The block is the middle link of a robot's neck. It nods 15 degrees each way in a fork, and on it the head rolls.

Origin: the middle of the nod axis. All sizes are in mm.
- Fork: cheeks 34.6 apart, with a 5 mm pin from each side reaching 4.7 into the block.
- Push rod: it rises and falls straight, 49 ahead of the axis, with up to 100 N. Its tongue is 14 wide and carries a cross pin 5 in diameter and 24 long. Below the tongue, from 14 under that pin, the rod is 27 thick.
- Roll servo, inside the block: axis fore and aft, 18 up, with its horn's face 21 behind. The case is 40 x 20 x 38, starts 6 ahead of that face and hangs down from 10 above the axis. Its ears rest 16.5 ahead of that face; screws 2.9, on 48 x 10. Its lead, 2.5 thick and with a plug, comes from below to the case's lower end, 14 ahead of the nod axis.
- Yoke: its front leg's face is 31.3 ahead, with a 5 mm pin on the roll axis reaching 4.7 into the block. Its bridge passes 42 up.

Ten a year.

Pocket, pivots and push ears all belong in one body, since any joint between them would add play to the head. Sintered PA12 makes that shape without tools and runs well on greased steel pins.

The body is 34 mm wide, 58 high and 35.5 deep. The servo goes in from behind, its ears on the rear face. Walls of 6.7 mm beside the pocket leave room for blind pivot holes 5.5 mm deep. The front wall, 7.7 mm thick, has a 6 mm deep hole for the roll pin. Pivot holes are 5.3 mm, for 0.3 mm of play.

Two ears reach forward beside the rod's tongue. The rod moves straight while the ears swing, so the pin's distance from the axis grows from 49 to 49 / cos 15° = 50.7 mm. Slots 7.3 mm long allow that. Each ear takes 50 N about 20 mm from its root: 1,000 / (5.2 x 14² / 6) = 6 MPa, which is little for PA12.

CAD program (build123d, mm):

```python
"""Nod block. Rocks in the neck post, pushed by the rod in its slotted ears; the roll servo sits inside"""

from collections import namedtuple
from math import acos, cos, radians, sin, tan
from build123d import *

LEFT, RIGHT, BACK, FRONT, UP, DOWN = (Vector(v) for v in ((1, 0, 0), (-1, 0, 0), (0, 1, 0), (0, -1, 0), (0, 0, 1), (0, 0, -1)))
SIDES = (1, -1)
CUT = Mode.SUBTRACT
PLAY = 0.3  # between printed pieces that move
LEAD_IN = 0.4
PILOT = {2.2: 1.7, 2.9: 2.3, 3.5: 2.8, 4.2: 3.3}  # tapping screws
Servo = namedtuple("Servo", "length width height offset ears drop ear_t holes screw screw_l stand horn_d horn_t spline circle bolt grip")
STANDARD = Servo(40, 20, 38, 10, 54, 8, 2.5, (48, 10), 2.9, 9.5, 6, 24, 4.5, 6, 19, 3, 3.5)
MICRO = Servo(23, 12, 24, 6, 32.5, 6, 2, (28, 0), 2.2, 6.5, 5, 12.4, 3.5, 4, 9, 2, 2.5)
LEAD_GROOVE = 3.2  # for a servo's lead, along the tail of its pocket
ROD_REACH = 49
NOD_RANGE = 15
BLOCK_HALF = 17
PIN_D = 5
ROLL_Z = 18
ROLL_HORN = 21


def frame(origin, z=UP, x=None):
    return Location(Plane(origin, z_dir=z) if x is None else Plane(origin, x_dir=x, z_dir=z))


ROLL_SERVO = frame((0, ROLL_HORN, ROLL_Z), BACK, DOWN)


def outline(corners):
    """A face through corners (u, v) or (u, v, radius)."""
    at = [Vector(c[0], c[1]) for c in corners]
    ends, arcs = [], []
    for k, corner in enumerate(corners):
        r = corner[2] if len(corner) > 2 else 0
        a, b = ((at[i % len(at)] - at[k]).normalized() for i in (k - 1, k + 1))
        half = acos(a.dot(b)) / 2
        ends.append((at[k] + a * (r / tan(half)), at[k] + b * (r / tan(half))))
        arcs.append(r and Edge.make_three_point_arc(ends[k][0], at[k] + (a + b).normalized() * (r / sin(half) - r), ends[k][1]))
    edges = []
    for k, arc in enumerate(arcs):
        start, end = ends[k][1], ends[(k + 1) % len(at)][0]
        edges += [arc] * bool(arc) + ([Edge.make_line(start, end)] if (end - start).length > 1e-6 else [])
    face = Face(Wire(edges))
    return face if face.normal_at().Z > 0 else -face


def rounded(u, v, r=0):
    return [(u[0], v[0], r), (u[1], v[0], r), (u[1], v[1], r), (u[0], v[1], r)]


def both(size):
    return -size / 2, size / 2


def grid(pitch, at=(0, 0)):
    return [(at[0] + i * pitch[0] / 2, at[1] + j * pitch[1] / 2) for i in SIDES for j in SIDES]


def prism(axis, corners, span, mode=Mode.ADD):
    """An outline extruded along x (corners as y, z), y (x, z) or z (x, y) over a span."""
    low, high = sorted(span)
    plane = {"x": Plane.YZ.offset(low), "y": Plane.XZ.offset(-high), "z": Plane.XY.offset(low)}[axis]
    add(extrude(plane * outline(corners), high - low, dir=plane.z_dir, mode=Mode.PRIVATE), mode=mode)


def block(x, y, z, r=0, mode=Mode.ADD):
    prism("z", rounded(x, y, r), z, mode)


def turned(corners, mode=Mode.ADD):
    """An outline (radius, z) revolved about z."""
    add(revolve(Plane.XZ * outline(corners), Axis.Z, mode=Mode.PRIVATE), mode=mode)


def bores(starts, along, d, depth, lead=0):
    """Holes from their mouths, with a lead-in."""
    with Locations(*[frame(start, along) for start in starts]):
        if lead:
            turned([(0, 0), (d / 2 + lead, 0), (d / 2, lead), (d / 2, depth), (0, depth)], CUT)
        else:
            Cylinder(d / 2, depth, align=(Align.CENTER, Align.CENTER, Align.MIN), mode=CUT)


def level(spots, z):
    return [(x, y, z) for x, y in spots]


def ear_holes(servo):
    middle = servo.length / 2 - servo.offset
    return sorted(set(grid(servo.holes, (middle, 0))))


def ear_faces(servo):
    """The ears' face toward the horn, and their far face."""
    return -servo.stand - servo.drop, -servo.stand - servo.drop - servo.ear_t


def servo_bed(servo, place, thick=0, near=False):
    """Pocket, lead groove and pilot holes for a servo, in a frame of this thickness behind its ears (near: on the horn's side of them)."""
    face, into = (ear_faces(servo)[0], 1) if near else (ear_faces(servo)[1], -1)
    middle = servo.length / 2 - servo.offset
    with Locations(place):
        if thick:
            block((middle - servo.ears / 2 - 2, middle + servo.ears / 2 + 2), both(servo.width + 8), (face, face + into * thick), 3)
        block((-servo.offset - PLAY, servo.length - servo.offset + PLAY), both(servo.width + 2 * PLAY),
              (-servo.stand - servo.height - PLAY, -servo.stand + PLAY), mode=CUT)
        if not near:
            tail, aside = servo.length - servo.offset, (servo.width + 2 * PLAY - LEAD_GROOVE) / 2 * (servo is MICRO)
            block((tail, tail + LEAD_GROOVE), (aside - LEAD_GROOVE / 2, aside + LEAD_GROOVE / 2), (-servo.stand - servo.height - PLAY, face), mode=CUT)
        bores(level(ear_holes(servo), face), UP * into, PILOT[servo.screw], servo.screw_l - servo.ear_t + 1)


ROLL_FRONT = ROLL_HORN - STANDARD.stand - STANDARD.height - 8  # the block's front face

bed = ROLL_HORN + ear_faces(STANDARD)[1]
slot_end = ROD_REACH / cos(radians(NOD_RANGE)) + 0.3
with BuildPart() as part:
    prism("y", rounded(both(2 * BLOCK_HALF), (ROLL_Z - 39, ROLL_Z + 19), 9), (ROLL_FRONT, bed))
    prism("x", [(ROLL_FRONT - 1, -10), (ROLL_FRONT + 9, -22), (ROLL_FRONT - 1, -22)], both(40), CUT)
    for s in SIDES:
        prism("x", [(ROLL_FRONT + 1, -7), (-ROD_REACH - 8, -7, 6), (-ROD_REACH - 8, 7, 6), (ROLL_FRONT + 1, 7)], (s * 7.3, s * 12.5))
        bores([(s * BLOCK_HALF, 0, 0)], RIGHT * s, PIN_D + PLAY, 5.5, LEAD_IN)
    r = (PIN_D + PLAY) / 2
    prism("x", rounded((-slot_end - r, -ROD_REACH + r), both(2 * r), r), both(30), CUT)
    servo_bed(STANDARD, ROLL_SERVO)
    bores([(0, ROLL_FRONT, ROLL_Z)], BACK, PIN_D + PLAY, 6, LEAD_IN)
    block(both(6), (-18, -7), (-22, -10), 1, CUT)  # the servo's lead and its plug

result = part.part
```
